An air regulator feels its outlet pressure under a diaphragm, and this part brings that pressure up from the outlet stream; the flow past its open end should lower the reading by about 0.03 MPa near full flow, so that the valve opens further. It stands in a vertical Ø3.5 mm hole in the chamber floor: measured from that floor, the Ø8 mm outlet passage crosses between 3.5 and 11.5 mm below, the diaphragm comes down to 2.3 mm above and its hub, whose edge is 2.5 mm from the hole's axis, to 1.0 mm above, and the floor is flat for 3 mm round that axis. The valve gives the air 28 mm² at full flow, the air is damp, at up to 0.9 MPa and 0 to 60 °C, and 100,000 pieces are needed a year.

The tip has to stand in moving air without choking it. The tube reaches 5.5 mm below the floor, so its end is 2 mm inside the passage. There it covers about 3.6 × 2 = 7 mm² of 50 mm², and the 43 mm² left is still more than the valve's 28 mm². The suction of 0.03 MPa is an estimate, to be tested.

It is moulded in acetal, which gives enough to be pressed into the hole with 0.1 mm of interference on Ø3.6 mm. The end narrows to Ø3.1 mm over 0.5 mm, so it starts easily. A Ø5 × 0.8 mm head sets the depth and fits on the flat part of the floor. Its top stays 1.5 mm below the diaphragm's lowest position and 0.2 mm below the hub's, and the diaphragm above keeps the tube from leaving. The bore is 2 mm, with a wall of 0.8 mm.

The model, in CadQuery:

```python
"""Feedback tube."""

import cadquery as cq

FEEDBACK_D = 3.5
TUBE_D, TUBE_BORE, TUBE_L = FEEDBACK_D + 0.1, 2, 5.5  # the flow past the feedback tube's tip draws the valve further open
TUBE_HEAD, TUBE_HEAD_T, TUBE_LEAD = 5, 0.8, 0.5

result = (
    cq.Workplane("XZ")
    .polyline([
        (TUBE_BORE / 2, -TUBE_L),
        ((TUBE_D - TUBE_LEAD) / 2, -TUBE_L),
        (TUBE_D / 2, TUBE_LEAD - TUBE_L),
        (TUBE_D / 2, 0),
        (TUBE_HEAD / 2, 0),
        (TUBE_HEAD / 2, TUBE_HEAD_T),
        (TUBE_BORE / 2, TUBE_HEAD_T),
    ])
    .close()
    .revolve(360, (0, 0, 0), (0, 1, 0))
)
```
